Please design the bar that tape feeders latch onto at the rear of their table. Each of 20 feeders has a sprung hook made for a round 8 mm bar. The hook snaps over it and slides on it at every feeder change, so wear matters. Slots are at 21 mm pitch. Measured from the left boundary of the row, steel lugs stand at 0, 63, 126 and so on up to 441 mm. Each is 8 mm wide, has a round cradle for the bar and is about 14 mm deep from there to the table. Hooks come down only between the lugs. The bar may run up to 20 mm past the end lugs. It has to come off from the operator's side when worn. On a 10 degree slope, three 5 kg feeders between two lugs pull it away from them with 26 N (150 N x sin 10°). The cart is used indoors and cleaned with alcohol. We make 150 carts a year.

The hooks fix the diameter at 8 mm, so the choices left are the surface and the way it is held. I saw the bar from round C45 and hard-chrome it. The chrome takes the sliding of the hooks, and C45 supports so thin a layer better than mild steel would.

It is one piece, 472 mm long, and runs past both end lugs, so no hook meets a joint or a bar end. Eight M3 screws hold it, one at each lug, and go in from the operator's side. Most carry about 26 N, the pull of three feeders. The holes are 3.4 mm, which leaves 2.3 mm of steel on each side at the bar's middle. They are countersunk, and because they sit at the lugs, no hook rubs on a screw head.

The model, in build123d:

```python
"""Latch bar. x = 0 is the middle of the row of slots, whose left boundary is at x = -210; +Z faces the operator."""

from build123d import *

Z = Vector(0, 0, 1)
UP = (Align.CENTER, Align.CENTER, Align.MIN)
CLEAR = {3: 3.4, 4: 4.5, 5: 5.5, 6: 6.6, 8: 9}
SINK = {3: 6.8, 4: 9.6, 5: 11.8, 8: 18.6}
PITCH, SLOTS = 21, 20
GUIDE_X = [(i - SLOTS / 2) * PITCH for i in range(SLOTS + 1)]
STRIP_X = (-224, 248)
LUG_X = [GUIDE_X[0] + 3 * PITCH * i for i in range(8)]
BAR_D = 8


def at(place, way=Z):
    """A place whose z axis points along way."""
    return Plane(place, z_dir=way).location


def drill(places, way, d, depth):
    with Locations(*[at(p, way) for p in places]):
        Cylinder(d / 2, depth, align=UP, mode=Mode.SUBTRACT)


def countersink(places, way, m, depth):
    drill(places, way, CLEAR[m], depth)
    with Locations(*[at(p, way) for p in places]):
        Cone(SINK[m] / 2, 0, SINK[m] / 2, align=UP, mode=Mode.SUBTRACT)


with BuildPart() as p:
    with BuildSketch(Plane.YZ.offset(STRIP_X[0])):
        Circle(BAR_D / 2)
    extrude(amount=STRIP_X[1] - STRIP_X[0])
    countersink([(x, 0, BAR_D / 2) for x in LUG_X], -Z, 3, BAR_D)

result = p.part
```
